If someone backs off the stop bolt on an air slide, metal would hit metal. Give us a cushion for that case. It sits on the rear face of a moving plate and meets the flat front face of a fixed body.

With the stop bolt set correctly, the two faces come to 3.5 mm apart, and the cushion must then still be 0.5 mm clear. The land it strikes lies between two chamfered bores and is 14.2 mm wide. The plate has a blind hole, 7 mm in diameter and 5.5 mm deep, with a groove 8 mm in diameter from 3.2 to 5.2 mm deep. Thrust is up to 369 N, after a blow of about 0.12 J. It must push in by hand and stay in. We use 3,000 a year.

A moulded TPU button does the whole job, with no screw or glue. Its head is 3 mm thick, which gives the 0.5 mm of clearance. It is 15 mm in diameter, and the 0.5 mm rounding of its rim brings the flat contact down to about 14 mm, so it lands between the chamfers. Full thrust then presses with roughly 369 / 150 = 2.5 MPa.

The foot is 5.4 mm long, with a barb 7.8 mm across that snaps into the 8 mm groove. To get there it must squeeze through a 7 mm hole, so a 3 mm core runs up the foot and gives the rubber somewhere to go. The same give lets the barb strip out of a mould that parts under the head, with no slides to pay for, but only once the steel pin that forms the core is out of the foot. A plain two-plate mould with a fixed pin won't do: the mould must draw the pin back 5.5 mm before it pushes the button out.

CAD program (FreeCAD, mm):

```python
"""End bumper."""

import FreeCAD as App
import Part
from FreeCAD import Vector

BUMPER_D, BUMPER_T, BUMPER_SEAT_L, BUMPER_CORE = 15, 3, 5.5, 3
STEM_D, BARB_D, BARB_L = 6.8, 7.8, 2.1


def turned(outline):
    """A round piece, from the (diameter, z) corners of its half section."""
    points = [Vector(d / 2, 0, z) for d, z in outline]
    section = Part.Face(Part.makePolygon(points + points[:1]))
    return section.revolve(Vector(0, 0, 0), Vector(0, 0, 1), 360)


def barb(z):
    """A bumper's foot from its end at z up to its stem, as (diameter, z) corners."""
    return [(0, z), (STEM_D - 0.2, z), (BARB_D, z + 1), (BARB_D, z + BARB_L), (STEM_D, z + BARB_L)]


bumper = turned([*barb(0.1 - BUMPER_SEAT_L), (STEM_D + 0.1, 0), (BUMPER_D, 0), (BUMPER_D - 0.1, BUMPER_T), (0, BUMPER_T)])
rim = [e for e in bumper.Edges if e.CenterOfMass.z > BUMPER_T - 0.01]
bumper = bumper.makeFillet(0.5, rim)
bumper = bumper.cut(Part.makeCylinder(BUMPER_CORE / 2, BUMPER_SEAT_L, Vector(0, 0, -BUMPER_SEAT_L)))

result = bumper
Part.show(result)
```
